Three joints of a robot arm are driven by 400 W motors through HTD 5M belts 9 mm wide, and the ratios call for 28 teeth on each motor. The pulley stands on a 14 mm shaft that reaches 19.5 mm beyond its shoulder, has a flat 0.5 mm deep and a tapped end; a separate disc, screwed to that end, will guide the belt's outer edge and must clamp the pulley. It runs at up to 6,000 rpm in both directions with peaks of 2.4 N m, the belt has to go on after the motor is in place, and 4,500 are wanted yearly.

The belt goes on last, so this piece has only the inner flange and is open at its outer end, where the disc follows. The pulley is 20 mm long on 19.5 mm of shaft, so the disc bears on the pulley and not on the shaft's end.

From the shoulder out there is an 8.5 mm hub, 28 mm across, then a 1.5 mm flange and a 10 mm track, which gives the belt 1 mm of play. The teeth are 43.4 mm over the tips, and the flange stands 2.5 mm above them.

At 2.4 N m the belt pulls with 2.4 / 0.0223 = 108 N. Two M4 set screws at right angles hold the hub, one of them on the flat, so reversals can't work it loose round the shaft. 6061-T6 keeps the inertia low, and anodising hardens the teeth. The blank is turned, the grooves are milled, and the set screws' holes are tapped in a jig.

The part in CadQuery (millimetres):

```python
"""Large motor pulley."""

import math
import cadquery as cq


def polar(r, angle, centre=(0, 0)):
    return centre[0] + r * math.cos(math.radians(angle)), centre[1] + r * math.sin(math.radians(angle))


# An HTD belt, its groove (ISO 13050), and the sizes of the pulleys that go with it
pitch = 5
cord = 0.57  # height of the pitch line over the tips
width = 9
depth = 2.2
root_r = 1.6
tip_r = 0.5
flank = 6  # degrees
flange_t = 1.5
flange_height = 2.5
hub_length = 8.5
hub_wall = 7
screw = 4
BELT_PLAY = 1

teeth = 28
bore = 14
edge = 0.3

tip = round(teeth * pitch / math.pi - 2 * cord, 2)
flange_d = tip + 2 * flange_height
hub_d = bore + 2 * hub_wall
track = (hub_length + flange_t, hub_length + flange_t + width + BELT_PLAY)  # the two ends of the teeth

# The toothed outline: for each groove a tip radius, the root and a tip radius
lean = math.radians(flank)
root, tips = tip / 2 - depth + root_r, tip / 2 - tip_r
half = math.degrees(lean + math.asin((root_r + tip_r - root * math.sin(lean)) / tips))
land = 180 / teeth  # direction of the middle of a tooth, seen from its groove

profile = cq.Workplane("XY", origin=(0, 0, track[0])).moveTo(*polar(tip_r, -land, polar(tips, half - 2 * land)))
for k in range(teeth):
    a = 360 * k / teeth
    before, bottom, after = polar(tips, a - half), polar(root, a), polar(tips, a + half)
    profile = (
        profile
        .lineTo(*polar(tip_r, a - land, before))
        .threePointArc(polar(tip_r, a + (90 - flank - land) / 2, before), polar(tip_r, a + 90 - flank, before))
        .lineTo(*polar(root_r, a - 90 - flank, bottom))
        .threePointArc(polar(root_r, a + 180, bottom), polar(root_r, a + 90 + flank, bottom))
        .lineTo(*polar(tip_r, a - 90 + flank, after))
        .threePointArc(polar(tip_r, a - (90 - flank - land) / 2, after), polar(tip_r, a + land, after))
    )
toothed = profile.close().extrude(track[1] - track[0])

# From z = 0 up: hub, flange and track
hub = cq.Workplane("XY").circle(hub_d / 2).extrude(hub_length).faces("<Z").edges().chamfer(edge)
flange = (
    cq.Workplane("XY", origin=(0, 0, hub_length))
    .circle(flange_d / 2)
    .extrude(flange_t)
    .edges("%CIRCLE")
    .chamfer(edge)
)
wheel = hub.union(flange).union(toothed)

reach = bore / 2 + 1
wheel = (
    wheel.cut(cq.Workplane("XY").circle(bore / 2).extrude(track[1]))
    .edges("%CIRCLE")
    .edges(cq.selectors.BoxSelector((-reach, -reach, -1), (reach, reach, track[1] + 1), boundingbox=True))
    .chamfer(edge)
)

# Set screws
for plane, length in (("YZ", hub_d / 2 + 0.1), ("XZ", -(hub_d / 2 + 0.1))):
    wheel = wheel.cut(cq.Workplane(plane, origin=(0, 0, hub_length / 2)).circle(screw / 2).extrude(length))

result = wheel
```
